A pair of lugs carries the knee hinge of a powered seat on a welded steel base, so a year's need is two. Taking the hinge axis as zero, with rearward and upward positive, each lug joins a 20 mm square cross tube centred at (22, -52) to the back of a leg panel that runs from (-45, -24) down to (-59, -83), holds a pressed bush of 13 mm outside diameter and 3 mm length, and supports a rolled cover of 30.7 mm inside radius about the axis. Its outer face lies 23 mm from the machine's middle, where the bush's flange runs against the seat, and the seat's lift loads each lug with up to 400 N.

All the joints lie in one plane, so a flat plate does the work: 3 mm S235, laser cut. The thickness equals the bush's length, and 400 N on the 13 × 3 mm seat is only 10 MPa.

The outline hooks over the cross tube and meets both its front and its top face, which gives two weld seams at right angles. The front edge follows the leg panel for 60 mm. Round the hinge the plate is cut to 30.7 mm radius, so the rolled cover lies directly on it.

A 42 mm round window lightens the middle and still leaves nearly 6 mm at its narrowest edges. Welding pulls the pair out of line, so the two bores are reamed together afterward, before paint. Bores cut at their finished 13 mm would leave the reamer nothing to cut. The laser therefore cuts them to 12 mm, which leaves 0.5 mm all round; once welded, both are opened in line to 12.8 mm and then reamed to 13 mm.

The model, in OpenSCAD:

```openscad
// Knee lug. x runs rearward and y up; the hinge axis lies at KNEE, 342 mm above the program's zero.

$fn = 96;

KNEE = [0, 342];
LEG_ANGLE = 77;
SKIN = 0.8;
PLATE = 3;
TUBE = 20;
KNEE_TUBE = [22, 290];
LUG_WINDOW = [42, [-22, 298]];
LEG_TOP = [-46, 318];
TONGUE_R = 31.5;
PIN_BUSH_SEAT = 13;
REAMING = 1;  // the bore is laser cut so much smaller than the bush's seat, and reamed in line with its pair once welded
eps = 0.01;

function leg(along, before) = LEG_TOP
    + along * [cos(LEG_ANGLE), sin(LEG_ANGLE)]
    + before * [-sin(LEG_ANGLE), cos(LEG_ANGLE)];

// A round hole through the plate.
module hole(d, place) {
    translate([place[0], place[1], -eps])
        cylinder(d = d, h = PLATE + 2 * eps);
}

half = TUBE / 2;
tube_corner = KNEE_TUBE + [half, half];
leg_corner = leg(2, -SKIN - 1);

module outline() {
    // the tongue round the hinge, with its tangent flanks
    hull() {
        translate(KNEE) circle(r = TONGUE_R - SKIN);
        polygon([tube_corner, KNEE, leg_corner]);
    }
    // the web between the leg and the knee tube
    polygon([
        leg(0, -SKIN),
        leg(-60, -SKIN),
        KNEE_TUBE + [-half, -half],
        KNEE_TUBE + [-half, half],
        tube_corner,
        KNEE,
        leg_corner
    ]);
}

difference() {
    linear_extrude(height = PLATE) outline();
    hole(PIN_BUSH_SEAT - REAMING, KNEE);
    hole(LUG_WINDOW[0], LUG_WINDOW[1]);
}
```
